- Removable side cover over batteries and a hydraulic power pack. Fitters take it off to slide a battery out.
- Datum: the foot of the front seam. The opening is 417 mm high. Its rear edge is 760 mm back at the bottom and 871 at the top.
- The frame behind has M6 threads. Front row: 14 mm back, at heights 24, 147, 277 and 392. Rear row: at heights 32, 142, 252 and 362, from 744 to 832 mm back in equal steps.
- Charging gas and the pump's heat must escape; rain must stay out.
- A folded outrigger lies 14 mm outside the cover, along its lower edge.
- No load but knocks and handling. 60 a year.

The cover carries nothing, so 2 mm DC01 sheet is enough. It is stiff enough to handle and soft enough to form. The outline and the eight 6.6 mm screw holes are laser-cut, and the sheet stays 1 mm inside the opening at the front, top and bottom.

Plain holes would let air out but rain in. I punch 24 louvres that open downward, each 84 mm long, in three columns and eight rows. They reach from below the battery tops to the lower half of the power pack, so both gas and warm air find a way out. They stand 6.5 mm proud, less than half of the 14 mm to the folded outrigger.

The louvres also stiffen the middle of the sheet, so no folded edge is needed. Powder coating keeps off the rust.

The model, in FreeCAD:

```python
"""Left panel. The foot of the front seam is at x = 580, z = 238."""

from math import radians, tan

import FreeCAD as App
import Part
from FreeCAD import Vector

SHEET = 2
CLEAR = {3: 3.4, 4: 4.5, 5: 5.5, 6: 6.6, 8: 9, 10: 11, 12: 13.5, 16: 17.5, 20: 22}
SILL_TOP = 238
FRONT_X = 272
MAST_LEAN = 15
CROWN = [(-580, 730), (-460, 730), (115, 563), (FRONT_X, 472)]
LIP = 75
BACK_EDGE = (-1340, 240)
SEAM_X = CROWN[0][0]
SEAM_ROWS = (262, 385, 515, 630)
LOUVRE_W, LOUVRE_H = 10, 6.5
LEFT_LOUVRES = 84, [(700 + 120 * i, 495 - 30 * k) for k in range(8) for i in range(3)]


def back_edge(z):
    return BACK_EDGE[0] - (z - BACK_EDGE[1]) * tan(radians(MAST_LEAN))


REAR_PANEL_SCREWS = [(back_edge(z) + 24, z) for z in (270, 380, 490, 600)] + [(SEAM_X - 14, z) for z in SEAM_ROWS]


def plate(t, corners):
    points = [Vector(x, -t / 2, z) for x, z in corners]
    return Part.Face(Part.makePolygon(points + points[:1])).extrude(Vector(0, t, 0))


def holes(part, d, spots):
    return part.cut([Part.makeCylinder(d / 2, 2 * SHEET, Vector(x, -SHEET, z), Vector(0, 1, 0)) for x, z in spots])


def louvres(part, long, spots):
    """Punched louvres on the -y face of a side sheet, open downward."""
    wedge = Part.makeWedge(
        -long / 2, 0, -LOUVRE_W / 2, -LOUVRE_W / 2, LOUVRE_H - long / 2,
        long / 2, LOUVRE_H, LOUVRE_W / 2, -LOUVRE_W / 2, long / 2 - LOUVRE_H,
    )
    wedge.rotate(Vector(0, 0, 0), Vector(0, 0, 1), 180)
    outer = [wedge.translated(Vector(x, -SHEET / 2, z)) for x, z in spots]
    inner = [wedge.translated(Vector(x, SHEET / 2, z)) for x, z in spots]
    return part.fuse(outer).removeSplitter().cut(inner)


def rear_panel():
    low, high = SILL_TOP + 1, CROWN[0][1] - LIP - 1
    return [(back_edge(low), low), (SEAM_X - 1, low), (SEAM_X - 1, high), (back_edge(high), high)]


def make_left_panel():
    # Drawn from outside, so that x runs to the rear
    part = plate(SHEET, [(-x, z) for x, z in rear_panel()])
    part = holes(part, CLEAR[6], [(-x, z) for x, z in REAR_PANEL_SCREWS])
    return louvres(part, *LEFT_LOUVRES)


result = make_left_panel()
Part.show(result)
```
